Every gripper bolts to this part, the last link of a heavy robot. It joins the tool to the final reducer.

Tool side: ISO 9409-1-160-11-M12, that is eleven M12 threads and one 12 mm dowel hole on a 160 mm circle, a 100 mm H7 pilot bore and a 200 mm spigot. The tool face lies 28 mm ahead of the reducer's output face.

Reducer side: the output is 150 mm across. It has M10 threads, 22 mm deep, on a 61 mm radius at 30, 50, 70 and 90°, and again 120 and 240° further round. The fixed case, 222 mm across, lies 10 mm behind the output face.

The load is 360 kg with its centre 300 mm ahead of the tool face, and up to 2,750 N m of twist at starts and stops. A 6 mm gauge pin must find the flange's zero from outside. The gauge's second pin, parallel to it and 48 mm further back, goes into the wrist body at 90°, 72 mm behind the tool face. The dowel hole lies at 90° too. 150 a year.

Two bolt patterns have to fit in one disc. The M10 heads go in 17.5 mm counterbores on the 61 mm radius. These clear the 100 mm pilot by 2.25 mm and the M12 threads by 4.25 mm, so neither pattern needs to move.

The counterbores are 14 mm deep and leave 14 mm of steel under the heads. M10 x 30 screws then reach 16 mm into the reducer. Twelve of class 12.9, at about 48 kN each, hold 12 x 48 x 0.15 x 0.061 = 5.3 kN m by friction, nearly twice the peak twist.

A recess 6 mm deep centres the flange on the 150 mm output. Its skirt stops 4 mm short of the fixed case. The disc is 222 mm across and 34 mm thick overall, with 20 mm left between pilot and recess. A reamed 6 mm hole in the rim takes the gauge.

Tempered 42CrMo4 keeps the threads sound through many tool changes. The form is round, so it is turned, then drilled in jigs.

The model, in CadQuery:

```python
"""Tool flange."""

import math
import cadquery as cq

FIT = 0.04
GAUGE_D, GAUGE_DEPTH = 6, 9  # a reamed hole on either side of each joint takes the two-pin gauge that sets its zero


def polar(r, angle):
    return r * math.cos(math.radians(angle)), r * math.sin(math.radians(angle))


def ring(d, count, start=None):
    """Places on a bolt circle; they straddle +x unless a start angle is given."""
    return [polar(d / 2, (180 / count if start is None else start) + 360 * k / count) for k in range(count)]


OUT_D = 150
OUT_SPOTS = [polar(61, a + b) for a in (60, 180, 300) for b in (-30, -10, 10, 30)]
OUT_CLEAR = 11  # M10
FLANGE_D, FLANGE_THICK, FLANGE_RECESS = 222, 34, 6
ISO_CIRCLE, ISO_SPIGOT, ISO_PILOT, ISO_SCREW = 160, 200, 100, 12  # ISO 9409-1-160-11-M12
ISO_PITCH, ISO_DRILL = 1.75, 10.3
FLANGE_SEAT = -14
EDGE = 1


def turned(points, plane="XZ", origin=(0, 0, 0)):
    """The (radius, height) outline, revolved about the workplane's y."""
    return cq.Workplane(plane, origin=origin).polyline(points).close().revolve(360, (0, 0, 0), (0, 1, 0))


def placed(tool, spots):
    return cq.Workplane("XY").pushPoints(spots).eachpoint(lambda loc: tool.val().moved(loc), True)


def make_tool_flange():
    rim, spigot = FLANGE_D / 2, (ISO_SPIGOT - FIT) / 2
    recess, pilot = (OUT_D + FIT) / 2, ISO_PILOT / 2
    body = turned([
        (0, FLANGE_RECESS - FLANGE_THICK),
        (recess, FLANGE_RECESS - FLANGE_THICK),
        (recess, EDGE - FLANGE_THICK),
        (recess + EDGE, -FLANGE_THICK),
        (rim - EDGE, -FLANGE_THICK),
        (rim, EDGE - FLANGE_THICK),
        (rim, -6 - EDGE),
        (rim - EDGE, -6),
        (spigot, -6),
        (spigot, -EDGE),
        (spigot - EDGE, 0),
        (pilot + EDGE, 0),
        (pilot, -EDGE),
        (pilot, -8),
        (0, -8),
    ])

    # counterbores and screws
    counterbores = cq.Workplane("XY").pushPoints(OUT_SPOTS).circle(17.5 / 2).extrude(FLANGE_SEAT)
    screws = cq.Workplane("XY").pushPoints(OUT_SPOTS).circle(OUT_CLEAR / 2).extrude(FLANGE_RECESS - FLANGE_THICK - 1)

    # tool
    depth = 20 + 2 * ISO_PITCH + 1
    tapped = turned([
        (0, 0),
        (ISO_SCREW / 2, 0),
        (ISO_SCREW / 2, -20),
        (ISO_DRILL / 2, -20),
        (ISO_DRILL / 2, -depth),
        (0, -depth - 0.3 * ISO_DRILL),
    ])

    # dowel
    dowel = turned([(0, 0), (ISO_SCREW / 2, 0), (ISO_SCREW / 2, -16), (0, -16 - 0.3 * ISO_SCREW)])

    # gauge hole
    floor = rim - GAUGE_DEPTH
    gauge = turned(
        [(0, rim + 1), (GAUGE_D / 2, rim + 1), (GAUGE_D / 2, floor), (0, floor - 0.3 * GAUGE_D)],
        "XY",
        (0, 0, -24),
    )

    spots = ring(ISO_CIRCLE, 12, 90)
    return (
        body.cut(counterbores)
        .cut(screws)
        .cut(placed(tapped, spots[1:]))
        .cut(placed(dowel, spots[:1]))
        .cut(gauge)
    )


result = make_tool_flange()
```
